Please design the bar that closes the foot of a two-sided wooden film holder and stops both films. Measure x from the foot end, heights from the middle plane, widths from the centreline.

- Side rails: 90 mm apart up to x = 13. Each has a blind mortise 2.25 mm high, floor 48.8 mm from the centreline, cut by a 10 mm radius saw moved 4 mm, centred at x = 11.5. A 0.8 mm brad comes through each rail at x = 12.8.
- Hinge cloth, 0.3 mm, round the foot end.
- Flaps close by hand on both sides, with undersides at 2.8 up to x = 4.7, then at 1.95 up to x = 13.2.
- Steel film beds are glued on at height 1.1 from x = 13.2, each with a half-round notch of 6 mm radius at mid-width. A 2.2 mm middle wall starts at x = 21.
- Films lie from 1.45 to 1.65 and must stop at x = 13. A fingernail must get under them.

20,000 a year.

The section does most of the work, so I make it a cherry moulding, cross-cut with the grain along the bar. Its heights step down from 2.8 to 1.95 to 1.1 mm each side of the middle. The first step meets the flap's and breaks the light path. The second, at x = 13, stands 0.3 mm above the film's top and stops it. The last is an 8 mm tongue, level with the middle wall, that gives the film beds a glue face.

The ends are tenoned alike from both faces: 2.2 mm thick for the 2.25 mm mortise, 3.6 mm long, and rounded to 9.8 mm so they follow the saw's radius with 0.2 mm to spare. A 0.7 mm pilot in each keeps the brad from splitting it.

For unloading, a 12 mm round recess on each face goes down to 0.6 mm, which leaves 0.85 mm under the film. The web between the recesses is only 1.2 mm. The thinnest wood in the bar is in the tenons, 0.75 mm above and below each pilot.

The model, in OpenSCAD:

```openscad
// Foot bar.

$fn = 96;

PLAY = 0.2;
INNER_W = 90; // across the notches for flaps and foot bar
NOTCH_X = 13;
MORTISE_R = 10;
FOOT_MORTISE = [11.5, 4, 48.8];
BRAD_XS = [12.8, 136.6];
BRAD_PILOT = 0.7;
PILOT_DEPTH = 7;
SPACER_T = 2.2;
SHEATH_T = 0.3;
GLUE_T = 0.05; // under each sheath, pressed to 0.1 at most: it counts in the film's depth
BED_Z = SPACER_T / 2 + GLUE_T + SHEATH_T;
CLOTH_T = 0.3;
// light step and film stop
HEEL_X = 4.5;
HEEL_Z = 2.8;
STEP_Z = BED_Z + 0.5;
TONGUE_X = 21;
// in foot bar and sheath: a fingernail gets 5 mm under the film
RECESS_D = 12;
RECESS_Z = 0.6;

// A piloted tenon on both ends of the bar, whose ends are the shoulders.
module add_tenons(mortise, brad_x) {
    x = mortise[0];
    straight = mortise[1];
    floor_y = mortise[2];

    difference() {
        union() {
            children();
            linear_extrude(SPACER_T, center = true)
                intersection() {
                    for (y = [-1, 1])
                        hull()
                            for (side = [-1, 1])
                                translate([x + side * straight / 2, y * (floor_y - MORTISE_R)])
                                    circle(r = MORTISE_R - PLAY);
                    translate([CLOTH_T, -floor_y])
                        square([TONGUE_X - CLOTH_T, 2 * floor_y]);
                }
        }
        for (m = [0, 1])
            mirror([0, m, 0])
                translate([brad_x, floor_y, 0])
                    rotate([90, 0, 0])
                        cylinder(d = BRAD_PILOT, h = PILOT_DEPTH);
    }
}

module bar() {
    top = [
        [CLOTH_T, HEEL_Z],
        [HEEL_X, HEEL_Z],
        [HEEL_X, STEP_Z],
        [NOTCH_X, STEP_Z],
        [NOTCH_X, SPACER_T / 2],
        [TONGUE_X, SPACER_T / 2],
    ];
    bottom = [for (i = [len(top) - 1 : -1 : 0]) [top[i][0], -top[i][1]]];

    rotate([90, 0, 0])
        linear_extrude(INNER_W, center = true)
            polygon(concat(top, bottom));
}

difference() {
    add_tenons(FOOT_MORTISE, BRAD_XS[0]) bar();

    for (m = [0, 1])
        mirror([0, 0, m])
            translate([NOTCH_X, 0, RECESS_Z])
                cylinder(d = RECESS_D, h = HEEL_Z);
}
```
